A ladder has two hinges and its user frees them one at a time, so a released lock must stay released until the ladder is folded. Design the plate that does this; 60,000 a year.

It turns on a 12 mm pivot, the datum, in a 2 mm seam inside a hinge head of 40 mm radius, whose wall is 2.5 mm thick. A block, 5 mm thick at its nose and 6 mm above, drops into notches at 35 and 65 degrees from straight down, measured rearwards, and at 147 degrees frontwards. Its nose must stop at 33 mm radius and lifts to 42 mm, pressed by about 51 N. Arriving from either side, it must still drop in.

The seam is closed down and to the front of a corner 8 mm behind and 2 mm below the pivot, the whole turned 8 degrees clockwise with the front on the left. Allow 10 degrees of turn each way. A centring spring (14 mm outside, 29 mm free, 6 N/mm) lies in 22 mm windows at 19 mm radius, 135 degrees rearwards.

Every notch gets a tooth, 3 mm wide and reaching 41.2 mm radius. The lifted block clears it by 0.8 mm, the spring centres the plate, and the block comes to rest on the tooth.

The tooth must not be dragged along. The block drags with 51 N × 0.2 × 41 mm = 0.42 N·m. The spring, pressed 7 mm into its window, holds with 42 N × 19 mm = 0.80 N·m.

A returning block rides on the rim, meets the tooth's flank and pushes it aside by (1.5 + 3) / 37 rad, about 7 degrees, inside the 10 that the seam allows. It then drops beside the tooth and lands on the plate's edge at 33 mm radius. That edge is 7 mm wide on both sides of the tooth, so either direction works.

The landing is only 5 × 1.5 mm, so the plate is S355. Some bedding-in is expected, and is to be tested. It is blanked from 1.5 mm sheet, tumbled and zinc-plated, and has 0.5 mm of room in the seam.

The part in CadQuery (millimetres):

```python
"""Hold-off plate. Its spring centres a tooth over each notch. The lifted block rests on it; the arriving block pushes it aside, either way, and lands on the edge beside it."""

import cadquery as cq

FOLDED, STANDING, STRAIGHT = 2, 32, 180  # locked angles between the halves
RUN = 0.3
HEAD_R = 40
SHELL_T = 2.5
TAIL_END = 125
SHELL_TURN = 8  # the seam's closed corner is turned clockwise by this
PIVOT_D = 12
LOCK_ANGLE = 33
NOTCH_R = HEAD_R - 7
NOTCHES = [-LOCK_ANGLE - a for a in (FOLDED, STANDING, STRAIGHT)]
BLOCK_T = 6
PLATE_T, PLATE_R, TOOTH_R, TOOTH_W = 1.5, HEAD_R - 0.5, HEAD_R + 1.2, 3  # hold-off plate
PLATE_STOP = 10
SEAM_ENDS = (8, -2)
WINDOW_ANGLE = -135
WINDOW_R = 19
WINDOW_L = 22
PLATE_SPRING = dict(wire=1.6, outer=14, active_coils=5, free_length=29, fitted_length=18.8)  # it holds the plate against the block's drag


def turned(body, angle):
    """The body turned about the pivot."""
    return body.rotate((0, 0, 0), (0, 0, 1), angle)


def ray(body, angle):
    """The body turned into a hinge frame whose x runs out from the pivot."""
    return turned(body, -90 - angle)


def disc(radius):
    return cq.Workplane("XY").circle(radius).extrude(PLATE_T / 2, both=True)


tail = (
    cq.Workplane("XY")
    .box(TAIL_END, TAIL_END, PLATE_T, centered=(False, False, True))
    .translate((SEAM_ENDS[0] - TAIL_END, SEAM_ENDS[1] - TAIL_END, 0))
)
gap = cq.Workplane("XY").box(TOOTH_R, TOOTH_W + 2 * BLOCK_T + 2, PLATE_T, centered=(False, True, True))
tooth = (
    cq.Workplane("XY")
    .box(TOOTH_R, TOOTH_W, PLATE_T, centered=(False, True, True))
    .edges("|Z")
    .fillet(0.5)
)
window = (
    cq.Workplane("XY")
    .box(PLATE_SPRING["outer"] + 4.4, WINDOW_L, PLATE_T)
    .edges("|Z")
    .fillet(0.8)
    .translate((WINDOW_R, 0, 0))
)

plate = disc(PLATE_R)
for turn in (PLATE_STOP, -PLATE_STOP):
    plate = plate.cut(turned(tail, turn - SHELL_TURN))
plate = plate.union(disc(HEAD_R - SHELL_T - 1))
for a in (*NOTCHES, (NOTCHES[0] + NOTCHES[1]) / 2):
    plate = plate.cut(ray(gap, a))
plate = plate.union(disc(NOTCH_R))
for a in NOTCHES:
    plate = plate.union(ray(tooth, a))
plate = plate.cut(disc((PIVOT_D + RUN) / 2)).cut(ray(window, WINDOW_ANGLE))

result = plate
```
